The front cover of a micro servo shuts the gears in, carries the output bearing and hangs the servo on its mount. Datum: joint with the main case, middle of its 23 × 10 mm outline; z forward.

- Mount: two M2 screws at x = ±14; the posts bear at z = 0.
- Main case: a round-ended lip 8.74 wide and 0.5 high, from x = -3.4 to 10.97.
- Case screws: M1.2 at x = ±10.5, y = ±4, heads 1.9.
- Bearing 4 × 7 × 2.5: x = -7, rear face z = 4.9; a 4.4 mm collar turns behind it.
- Gear pins, 1.2 mm: x = -2.05 to z = 6.0, and x = 2.9 to z = 5.1.
- Gears: 7.8 mm over tips, up to z = 3.8, where the output gear's tips are bevelled by 0.25 mm; pinions, 3.2 mm over tips, up to z = 3.85.
- Stop pin: 0.8 mm, 2.6 mm from the output axis, up to z = 4.6. It swings 90° each way about the direction 187.2° from +x, counter-clockwise seen from the front, and must stop just beyond.
- Saver: turns from z = 8.1; its hub, 5.3 mm across, from z = 7.4.
- Bearing load: 70 N, 230 N in a crash.
- 1,500 a year.

The bearing and both pins have to line up with the main case, so I mill the cover from 6061-T6 bar and plug their seats while it is anodised black.

The roof over the gears ends at 4.7 mm, but the pins reach further. A low boss closes over the shorter pin and a high one over the longer. The high one runs into the bearing's boss, which leaves 0.8 mm of metal round the 7 mm ring. The pin seats are 1.25 mm, so the cover slides over the pins by hand.

The gear room's ceiling is at 3.9 mm, 0.05 mm above the pinions and 0.1 mm above the output gear. Its corner is rounded by 0.5 mm, because the screw heads sit in notches just outside it.

A curved track in the ceiling takes the stop pin and ends its swing at 93°. The ears are 1.1 mm thick and in one piece with the cover, so the output bearing's load goes straight to the mount.

CAD program (FreeCAD, mm):

```python
"""Gear cover."""

import math
import FreeCAD as App
import Part
from FreeCAD import Vector

CASE_L = 23
CASE_T = 10
COVER_H = 4.7
EAR_SPAN, EAR_T, EAR_R, EAR_PITCH, EAR_HOLE = 32, 1.1, 1.8, 28, 2.2
SCREW_X, SCREW_Y = 10.5, 4
CASE_SCREW_HOLE, NOTCH_R, NOTCH_DEPTH = 1.3, 1, 0.7
WALL = 0.6
ROOM_L, ROOM_W = 22, CASE_T - 2 * WALL  # the seat for the main case's lip takes its width and its end at x = 11 from these
LIP_H = 0.5
FRONT_LIP_FROM = -3.4
BOSS_H, OUTPUT_BOSS_R, MIDDLE_BOSS_R = 2.8, 4.3, 2.6
PIN_BOSS_H, PIN_BOSS_R = 1, 1.1
BOSS_BLEND, BOSS_ROOT, BOSS_EDGE = 1.6, 0.5, 0.2
LEAD_IN = 0.1
MODULE = 0.3
STAGES = [(7, 18), (8, 25), (8, 25), (8, 25), (8, 25)]  # teeth of pinion and wheel, from the motor on: 245:1
SHIFT, TIP_RELIEF = 0.5, 0.1  # pinions are shifted out and topped, wheels shifted in
CENTRES = [MODULE * (pinion + wheel) / 2 for pinion, wheel in STAGES]
OUTPUT_X = -7
MIDDLE_X = OUTPUT_X + CENTRES[4]
FIRST_X = MIDDLE_X + CENTRES[1]
MOTOR_X = FIRST_X + CENTRES[0]
CEILING = 3.9
CEILING_R = 0.5
LIGHT_PRESS = 0.01
PIN_SEAT = 1.25
PIN_ROOM = 0.15
FIRST_PIN_L, FIRST_PIN_AT, MIDDLE_PIN_L, MIDDLE_PIN_AT = 8, -2.9, 10, -4
PINS = [(FIRST_X, FIRST_PIN_AT, FIRST_PIN_AT + FIRST_PIN_L), (MIDDLE_X, MIDDLE_PIN_AT, MIDDLE_PIN_AT + MIDDLE_PIN_L)]
RECESS_PLAY = 0.1
TOP_BEARING = (4, 7, 2.5)  # MR74ZZ: bore, outside, width
TOP_SEAT = TOP_BEARING[1] - LIGHT_PRESS
TOP_BEARING_AT = 4.9
SHAFT_HOLE = 4.6
RING_RELIEF_D, RING_RELIEF = 5.2, 0.1  # the seat's floor keeps off the inner ring
STOP_R = 2.6
STOP_ANGLE = 180 + 180 / STAGES[4][1]  # under a tooth that never meshes
STOP_SLOT_W, STOP_SLOT_ANGLE = 1, 91  # the pin meets the track's ends at 93 degrees
SCREWS = [(sx * SCREW_X, sy * SCREW_Y) for sx in (-1, 1) for sy in (-1, 1)]
EARS = [(side * EAR_PITCH / 2, 0) for side in (-1, 1)]


def polar(r, angle):
    return Vector(r * math.cos(math.radians(angle)), r * math.sin(math.radians(angle)), 0)


def tip_d(teeth, shift):
    return MODULE * (teeth + 2 + 2 * shift) - (TIP_RELIEF if shift > 0 else 0)


def wheel_tip_d(stage):
    return tip_d(STAGES[stage][1], -SHIFT)


def edges_at(part, z):
    return [e for e in part.Edges if abs(e.BoundBox.ZMin - z) < 1e-3 and abs(e.BoundBox.ZMax - z) < 1e-3]


def circle_at(part, z, d):
    return [e for e in edges_at(part, z) if isinstance(e.Curve, Part.Circle) and abs(e.Curve.Radius - d / 2) < 1e-4]


def outline(curves):
    """Face inside a chain of lines (two points) and arcs (three points)."""
    edges = [(Part.Arc if len(points) == 3 else Part.LineSegment)(*points).toShape() for points in curves]
    return Part.Face(Part.Wire(edges))


def slot(start, end, r):
    """Slot around the line between the centres of its round ends."""
    along = (end - start).normalize() * r
    across = Vector(-along.y, along.x, 0)
    return outline([
        (start - across, end - across),
        (end - across, end + along, end + across),
        (end + across, start + across),
        (start + across, start - along, start - across),
    ])


def extruded(face, z, height):
    return face.translated(Vector(0, 0, z)).extrude(Vector(0, 0, height))


def toward(centre, target, r):
    return centre + (target - centre).normalize() * r


def flipped(point):
    return Vector(point.x, -point.y, 0)


def gear_room():
    return slot(Vector(OUTPUT_X, 0, 0), Vector(MOTOR_X, 0, 0), wheel_tip_d(4) / 2 + RECESS_PLAY)


def lip_seat():
    """In the gear cover, for the main case's lip."""
    end = (ROOM_L - ROOM_W) / 2
    return slot(Vector(FRONT_LIP_FROM, 0, 0), Vector(end, 0, 0), ROOM_W / 2)


def boss_outline(with_pin_boss):
    output, middle = Vector(OUTPUT_X, 0, 0), Vector(MIDDLE_X, 0, 0)
    to_output, to_middle = OUTPUT_BOSS_R + BOSS_BLEND, MIDDLE_BOSS_R + BOSS_BLEND
    distance = MIDDLE_X - OUTPUT_X

    # blend between the output boss and the middle boss
    x = (distance**2 + to_output**2 - to_middle**2) / (2 * distance)
    blend = Vector(OUTPUT_X + x, math.sqrt(to_output**2 - x**2), 0)
    a = toward(output, blend, OUTPUT_BOSS_R)
    b = toward(middle, blend, MIDDLE_BOSS_R)
    side = [(a, toward(blend, (a + b) * 0.5, BOSS_BLEND), b)]
    last, tip = b, Vector(MIDDLE_X + MIDDLE_BOSS_R, 0, 0)

    if with_pin_boss:
        # blend between the middle boss and the pin boss
        y = PIN_BOSS_R + BOSS_BLEND
        blend = Vector(MIDDLE_X + math.sqrt(to_middle**2 - y**2), y, 0)
        c = toward(middle, blend, MIDDLE_BOSS_R)
        d = Vector(blend.x, PIN_BOSS_R, 0)
        last, tip = Vector(FIRST_X, PIN_BOSS_R, 0), Vector(FIRST_X + PIN_BOSS_R, 0, 0)
        side += [
            (b, toward(middle, (b + c) * 0.5, MIDDLE_BOSS_R), c),
            (c, toward(blend, (c + d) * 0.5, BOSS_BLEND), d),
            (d, last),
        ]

    other_side = [tuple(flipped(p) for p in reversed(points)) for points in reversed(side)]
    back = (flipped(a), Vector(OUTPUT_X - OUTPUT_BOSS_R, 0, 0), a)
    return outline([back] + side + [(last, tip, flipped(last))] + other_side)


def screw_notches():
    """Seats of the four screw heads, open to both sides of their corners."""
    notches = []
    for x, y in SCREWS:
        out = math.degrees(math.atan2(math.copysign(1, y), math.copysign(1, x)))
        notches.append(slot(Vector(x, y, 0), Vector(x, y, 0) + polar(2 * NOTCH_R, out), NOTCH_R))
    return notches


def stop_slot():
    centre = Vector(OUTPUT_X, 0, 0)
    start, end = STOP_ANGLE - STOP_SLOT_ANGLE, STOP_ANGLE + STOP_SLOT_ANGLE
    r = STOP_SLOT_W / 2
    inner, outer = STOP_R - r, STOP_R + r
    return outline([
        (centre + polar(outer, start), centre + polar(outer, STOP_ANGLE), centre + polar(outer, end)),
        (centre + polar(outer, end), centre + polar(STOP_R, end) + polar(r, end + 90), centre + polar(inner, end)),
        (centre + polar(inner, end), centre + polar(inner, STOP_ANGLE), centre + polar(inner, start)),
        (centre + polar(inner, start), centre + polar(STOP_R, start) + polar(r, start - 90), centre + polar(outer, start)),
    ])


top = COVER_H + BOSS_H
cover = Part.makeBox(EAR_SPAN, CASE_T, COVER_H, Vector(-EAR_SPAN / 2, -CASE_T / 2, 0))
cover = cover.fuse(extruded(boss_outline(True), COVER_H, PIN_BOSS_H)).removeSplitter()
cover = cover.fuse(extruded(boss_outline(False), COVER_H, BOSS_H)).removeSplitter()
boss_root = [
    e for e in edges_at(cover, COVER_H)
    if abs(e.CenterOfMass.x) < EAR_SPAN / 2 - 0.01 and abs(e.CenterOfMass.y) < CASE_T / 2 - 0.01
]
cover = cover.makeFillet(BOSS_ROOT, boss_root)
cover = cover.makeChamfer(BOSS_EDGE, edges_at(cover, top))

# the ears stay
ear_l = (EAR_SPAN - CASE_L) / 2
cover = cover.cut([Part.makeBox(ear_l, CASE_T, top, Vector(x, -CASE_T / 2, EAR_T)) for x in (-EAR_SPAN / 2, CASE_L / 2)])
ear_corners = [e for e in cover.Edges if abs(e.CenterOfMass.x) > EAR_SPAN / 2 - 0.01 and e.BoundBox.ZLength > EAR_T / 2]
cover = cover.makeFillet(EAR_R, ear_corners)

cover = cover.cut(extruded(lip_seat(), 0, LIP_H + RECESS_PLAY))
room = extruded(gear_room(), 0, CEILING)
cover = cover.cut(room.makeFillet(CEILING_R, edges_at(room, CEILING)))
cover = cover.cut([extruded(notch, COVER_H - NOTCH_DEPTH, top) for notch in screw_notches()])

# bearing seat
cover = cover.cut(Part.makeCylinder(TOP_SEAT / 2, top - TOP_BEARING_AT, Vector(OUTPUT_X, 0, TOP_BEARING_AT)))
cover = cover.cut(Part.makeCylinder(SHAFT_HOLE / 2, top - CEILING, Vector(OUTPUT_X, 0, CEILING)))
cover = cover.makeChamfer(LEAD_IN, circle_at(cover, top, TOP_SEAT))
cover = cover.cut(Part.makeCylinder(RING_RELIEF_D / 2, RING_RELIEF, Vector(OUTPUT_X, 0, TOP_BEARING_AT - RING_RELIEF)))

# the stop pin's track
cover = cover.cut(extruded(stop_slot(), CEILING, TOP_BEARING_AT - CEILING))

holes = [Part.makeCylinder(PIN_SEAT / 2, end + PIN_ROOM - CEILING, Vector(x, 0, CEILING)) for x, _, end in PINS]
holes += [Part.makeCylinder(CASE_SCREW_HOLE / 2, top, Vector(x, y, 0)) for x, y in SCREWS]
holes += [Part.makeCylinder(EAR_HOLE / 2, top, Vector(x, y, 0)) for x, y in EARS]
cover = cover.cut(holes)

result = cover.removeSplitter()
Part.show(result)
```
